In the middle-finger drive of a hand exoskeleton, this rod ties a servo's crank to a rocker with an equal arm of 16.1 mm, so that both turn through the same 55°, or through 40° up to four times a second. Its two parallel pivots are 47.5 mm apart, each running in a plain bush of 4.54 mm outside diameter and 6 mm length that is pressed into the rod; at the rocker it works between two plates 6.1 mm apart, and the bushes, not the rod, should take the side thrust. The stalled servo pushes or pulls with 47 N, hubs and pins leave 6 mm on each side of the line between the pivots, and 20 are needed a year for dry indoor use.

Everything hangs on the distance between the bores. An error of 0.05 mm on a 16.1 mm arm turns the finger by 0.2°. So I mill the rod from acetal plate and bore both 4.5 mm seats in one setting. Acetal is light, which helps at four strokes a second, and takes the bushes with a 0.04 mm press.

It's 5 mm thick, so each 6 mm bush stands half a millimetre proud on both sides and carries the thrust. The outline is a plain straight bar with 3.75 mm end radii, well inside the 6 mm limit. That leaves 1.5 mm round each bush, and 47 N over 15 mm² is only 3 MPa. In compression it would buckle at roughly 950 N, so lightening it further isn't held back by strength, but the bush walls need the width. A 0.3 mm chamfer at each bore leads the bushes in.

The part in CadQuery (millimetres):

```python
"""Middle rod."""

import cadquery as cq

LINK_T, LINK_R = 5, 3.75
BUSH_D = 4.5
LEAD_IN = 0.3
MIDDLE_ROD = 47.5

result = (
    cq.Workplane("XY")
    .center(MIDDLE_ROD / 2, 0)
    .slot2D(MIDDLE_ROD + 2 * LINK_R, 2 * LINK_R)
    .extrude(LINK_T)
    .pushPoints([(-MIDDLE_ROD / 2, 0), (MIDDLE_ROD / 2, 0)])
    .circle(BUSH_D / 2)
    .cutThruAll()
    .edges(cq.selectors.RadiusNthSelector(0))
    .chamfer(LEAD_IN)
)
```
